- Back of a 54 g vibrating toy mouse, ears included; carries everything. Datum: underside, mid-length, nose toward −x, mm.
- Below: three 0.6 wire legs, eyes at (−41.3, 0) and (36.4, ±22), arms rearward, not to swing.
- Below: motor case, lugs 1.8 thick, holes 3.3 at (0.7, ±17) and 2.3 at (−4.6, ±14.2).
- Disc 24 across, axis 9.55 down; with its weight it sweeps x −17.6 to −10.
- Above: free rollers at (−34.6, ±8.5), bore 5.1, height 2.8, diameter 11.8, reaching past the edge.
- Above: cell holder at x −4 and 24, floor 6.3 up, sockets 5.3; tail wire eye at (32, 0), arm rearward.
- Wired switch, entering from behind: body 6.4 × 15.4 at x 43, flange 4.6 up, holes 22 apart.
- Leads 1.3 pass at (6.8, −15.3) and (37.6, −15.1).
- Tapping screws: 3 × 8; holder and switch 2 × 6.
- Motor pad: 20 N upward, x 6.7; 20,000 yearly.

So many pieces meet here that one moulding replaces a plate with loose posts and ears, and 20,000 a year pays for the mould. ABS holds tapping screws without inserts. All features draw up or down, so the mould needs no slides.

The plate is 3 mm thick. Leg bosses rise 4.7 mm above it, giving 7.7 mm of depth for the 7.4 mm of screw that passes the wire. The case bosses rise 3.2 mm for the same screw behind a 1.8 mm lug. Ribs 1 mm apart flank each wire arm and stop it swinging.

The roller posts are 3.1 mm high, so the screw clamps the post and leaves 0.3 mm of end play. Two holder posts stand 3.3 mm high. The window, 10.6 × 21.8 mm, leaves 1.4 mm beyond both ends of the disc's weight. The switch notch is open at the rear, because the switch arrives with its leads on.

The model, in CadQuery:

```python
"""Deck."""

import cadquery as cq
from math import cos, radians, sin, tan

DRAFT, FINE_DRAFT = 1, 0.6
LEAD_IN, ROOT_R, RIM_ROOT_R = 0.3, 0.4, 0.15
PILOT_3, PILOT_2 = 2.4, 1.6  # for 3 mm and 2 mm tapping screws
DECK_Z, DECK_T, DECK_EDGE_R = 29, 3, 0.8
DECK_TOP = DECK_Z + DECK_T
DECK_LENGTH, DECK_HALF, WIDEST_X = 97, 28.3, 19
DECK_SIDE = [(-47.4, 3.2), (-44.5, 6.8), (-39, 11.8), (-30, 18), (-20, 22.8), (-5, 26.7), (8, 28), (WIDEST_X, DECK_HALF), (30, 27.9), (37, 26.2), (43, 21.3), (47.2, 12.9)]
DECK_REAR, NOTCH_R = 50, 1.2  # the switch's notch takes the tip off the outline
EAR_X, EAR_T, EAR_LEAN, EAR_EDGE_R = -24.4, 2.5, 5, 0.4
EAR_Y, EAR_R, EAR_H, EAR_ROOT_Y = 12.1, 6.5, 13.6, 19.4  # the ears have draft, and so don't bulge past their root
BROW_Y, BROW_H, BROW_RISE = 5.2, 4.5, 0.6
WINDOW_X, WINDOW_SIZE = -13.8, (10.6, 21.8)
NOSE_AT, HIPS_AT = (-41.3, 0), [(36.4, -22), (36.4, 22)]
LEGS_AT = [NOSE_AT, *HIPS_AT]
BOSS_D, NOSE_BOSS_D, LEG_BOSS_H, UNDER_BOSS_H = 6, 6.8, 4.7, 2
GUIDE_X, GUIDE_L, GUIDE_T, GUIDE_GAP, GUIDE_H = 3.6, 1.2, 1.1, 1, 1
EYES_AT = [(-34.6, -8.5), (-34.6, 8.5)]
EYE_POST_D, EYE_POST_H = 4.8, 3.1  # the screw tightens on the post and leaves the roller free
EYE_RELIEF_D, EYE_RELIEF = 2.8, 2  # the thread only grazes the post's thin wall, and so doesn't swell it
LUGS_AT, LUG_BOSS_H = [(0.7, -17), (0.7, 17)], 3.2
PEGS_AT, PEG_D, PEG_H = [(-4.6, -14.2), (-4.6, 14.2)], 2, 2
POSTS_X, POST_D, POST_FLOOR = (-4, 24), 5, 1
TAIL_X = 32
TAIL_BOSS_H = 4.5
FRONT_WAY, REAR_WAY, WAY_D = (6.8, -15.3), (37.6, -15.1), 2
HOLDER_Z = 44
HOLDER_BOTTOM = -8.7
POST_H = HOLDER_Z + HOLDER_BOTTOM - DECK_TOP
SWITCH_X, SWITCH_PITCH, SWITCH_BOSS_D, SWITCH_BOSS_H = 43, 22, 4.6, 1.6
SWITCH_BODY = (6.4, 15.4, 6.5)
SWITCH_PLAY = 0.6
SWITCH_SCREWS_AT = [(SWITCH_X, -SWITCH_PITCH / 2), (SWITCH_X, SWITCH_PITCH / 2)]


def taper(height, angle=DRAFT):
    return height * tan(radians(angle))


def boss(d, height, root_r):
    """A drafted boss on z = 0 with a round rim, and a fillet at its root unless something must seat there."""
    foot = [(d / 2 + root_r + 0.02, -DECK_EDGE_R), (d / 2 + root_r + 0.02, 0), (d / 2, 0)] if root_r else [(d / 2, -DECK_EDGE_R), (d / 2, 0)]
    part = (
        cq.Workplane("XZ")
        .polyline([(0, -DECK_EDGE_R), *foot, (d / 2 - taper(height), height), (0, height)])
        .close()
        .revolve(360, (0, 0), (0, 1))
        .faces(">Z").edges().fillet(LEAD_IN)
    )
    if root_r:
        part = part.edges("%CIRCLE").edges(cq.selectors.RadiusNthSelector(-2)).fillet(root_r)
    return part


def ears():
    """Two ears and the brow between them: one wall that thins toward the top and blends into the deck."""
    front, rear, tall, foot = EAR_X, EAR_X + EAR_T, EAR_H + 1, 2 * ROOT_R
    crown = [(EAR_Y + EAR_R * cos(radians(a)), EAR_H - EAR_R + EAR_R * sin(radians(a))) for a in (170, 88, 6)]
    plate = (
        cq.Workplane("YZ", origin=(front - foot, 0, 0))
        .moveTo(0, BROW_H + BROW_RISE)
        .threePointArc((BROW_Y / 2, BROW_H + 0.75 * BROW_RISE), (BROW_Y, BROW_H))
        .lineTo(*crown[0])
        .threePointArc(crown[1], crown[2])
        .lineTo(EAR_ROOT_Y, -DECK_EDGE_R)
        .lineTo(0, -DECK_EDGE_R)
        .mirrorY()
        .extrude(EAR_T + 2 * foot)
    )
    side = (
        cq.Workplane("XZ", origin=(0, DECK_HALF, 0))
        .polyline([
            (front - foot, 0), (front - foot, -DECK_EDGE_R), (rear + foot, -DECK_EDGE_R), (rear + foot, 0), (rear, 0),
            (rear - taper(tall, FINE_DRAFT), tall), (front + taper(tall, EAR_LEAN), tall), (front, 0),
        ])
        .close()
        .extrude(2 * DECK_HALF)
        .edges(cq.selectors.BoxSelector((front - 0.1, -1, -0.1), (rear + 0.1, 1, 0.1)))
        .fillet(0.7)
    )
    plate = plate.intersect(side)
    broad = plate.faces().sort(lambda face: face.Area())[-2:]
    return broad.edges().filter(lambda edge: edge.Center().z > 1).fillet(EAR_EDGE_R)


def deck_windows():
    """A window for the disc, and two ways for the leads."""
    window = (
        cq.Workplane("XY", origin=(WINDOW_X, 0, DECK_T))
        .placeSketch(cq.Sketch().rect(*WINDOW_SIZE).vertices().fillet(1))
        .extrude(-DECK_T, taper=DRAFT)
    )
    ways = (
        cq.Workplane("XY", origin=(0, 0, DECK_T))
        .pushPoints([FRONT_WAY, REAR_WAY])
        .circle(WAY_D / 2)
        .extrude(-DECK_T, taper=DRAFT)
    )
    return window.union(ways)


def deck_pilots(side):
    """The drafted pilot holes that screws enter from above (side 1) or from below (side -1)."""
    holes = {
        1: (
            (EYES_AT, PILOT_3, DECK_T + EYE_POST_H, -UNDER_BOSS_H),
            ([(TAIL_X, 0)], PILOT_3, DECK_T, -TAIL_BOSS_H),
            (SWITCH_SCREWS_AT, PILOT_2, DECK_T + SWITCH_BOSS_H, -UNDER_BOSS_H),
            ([(x, 0) for x in POSTS_X], PILOT_2, DECK_T + POST_H, POST_FLOOR),
        ),
        -1: ((LEGS_AT, PILOT_3, 0, DECK_T + LEG_BOSS_H), (LUGS_AT, PILOT_3, 0, DECK_T + LUG_BOSS_H)),
    }
    pins = []
    for places, d, mouth, end in holes[side]:
        narrow = d / 2 - taper(abs(mouth - end), FINE_DRAFT)
        entry = [(d / 2 + 0.2, mouth), (d / 2, mouth - side * LEAD_IN)]
        if places is EYES_AT:
            entry = [(EYE_RELIEF_D / 2, mouth), (EYE_RELIEF_D / 2 - taper(EYE_RELIEF, FINE_DRAFT), mouth - EYE_RELIEF), (d / 2, mouth - EYE_RELIEF - LEAD_IN)]
        pin = (
            cq.Workplane("XZ")
            .polyline([(0, mouth), *entry, (narrow, end), (0, end)])
            .close()
            .revolve(360, (0, 0), (0, 1))
        )
        pins += [pin.translate((x, y, 0)) for x, y in places]
    return pins


deck = (
    cq.Workplane("XY")
    .spline(
        [(-DECK_LENGTH / 2, 0), *DECK_SIDE, (DECK_REAR, 0), *[(x, -y) for x, y in reversed(DECK_SIDE)]],
        periodic=True,
        makeWire=True,
    )
    .extrude(DECK_T)
    .faces("|Z").edges().fillet(DECK_EDGE_R)
    .cut(deck_windows())
)

# The switch comes wired to the motor, so it slides into a notch from behind
front, rear, half = SWITCH_X - (SWITCH_BODY[0] + SWITCH_PLAY) / 2, DECK_LENGTH / 2, (SWITCH_BODY[1] + SWITCH_PLAY) / 2
side = [(front, half), (rear, half), (rear, DECK_HALF), (DECK_REAR + 1, DECK_HALF)]
notch = (
    cq.Workplane("XY")
    .polyline([(x, -y) for x, y in side] + side[::-1])
    .close()
    .extrude(DECK_T)
    .edges("|Z and <X").fillet(ROOT_R)
    .edges(cq.selectors.BoxSelector((rear - 1, -half - 1, 0), (rear + 1, half + 1, DECK_T)))
    .edges("|Z").fillet(NOTCH_R)
)
deck = deck.cut(notch)

deck = deck.union(ears().translate((0, 0, DECK_T)))

# Bosses and posts on the back
for places, d, height, root_r in (
    ([NOSE_AT], NOSE_BOSS_D, LEG_BOSS_H, ROOT_R),
    (HIPS_AT, BOSS_D, LEG_BOSS_H, RIM_ROOT_R),
    (LUGS_AT, BOSS_D, LUG_BOSS_H, ROOT_R),
    (EYES_AT, EYE_POST_D, EYE_POST_H, LEAD_IN),
    (SWITCH_SCREWS_AT, SWITCH_BOSS_D, SWITCH_BOSS_H, ROOT_R),
    ([(x, 0) for x in POSTS_X], POST_D, POST_H, ROOT_R),
):
    shape = boss(d, height, root_r)
    for x, y in places:
        deck = deck.union(shape.translate((x, y, DECK_T)))

# Bosses and pegs on the belly, and a pair of ribs that keeps each leg from swinging
for places, d, height, root_r in (
    (EYES_AT, BOSS_D, UNDER_BOSS_H, ROOT_R),
    (SWITCH_SCREWS_AT, SWITCH_BOSS_D, UNDER_BOSS_H, ROOT_R),
    ([(TAIL_X, 0)], BOSS_D, TAIL_BOSS_H, ROOT_R),
    (PEGS_AT, PEG_D, PEG_H, 0),
):
    shape = boss(d, height, root_r).rotate((0, 0, 0), (1, 0, 0), 180)
    for x, y in places:
        deck = deck.union(shape.translate((x, y, 0)))
guide_y = (GUIDE_GAP + GUIDE_T) / 2
leg_guides = (
    cq.Workplane("XY", origin=(0, 0, DECK_EDGE_R))
    .pushPoints([(x + GUIDE_X, y + dy) for x, y in LEGS_AT for dy in (-guide_y, guide_y)])
    .rect(GUIDE_L, GUIDE_T)
    .extrude(-DECK_EDGE_R - GUIDE_H, taper=DRAFT)
)
deck = deck.union(leg_guides)

# A like pair on the back for the tail
tail_guides = (
    cq.Workplane("XY", origin=(0, 0, DECK_T - DECK_EDGE_R))
    .pushPoints([(TAIL_X + GUIDE_X, -guide_y), (TAIL_X + GUIDE_X, guide_y)])
    .rect(GUIDE_L, GUIDE_T)
    .extrude(DECK_EDGE_R + GUIDE_H, taper=DRAFT)
)
deck = deck.union(tail_guides)

for pin in deck_pilots(1) + deck_pilots(-1):
    deck = deck.cut(pin)

result = deck
```
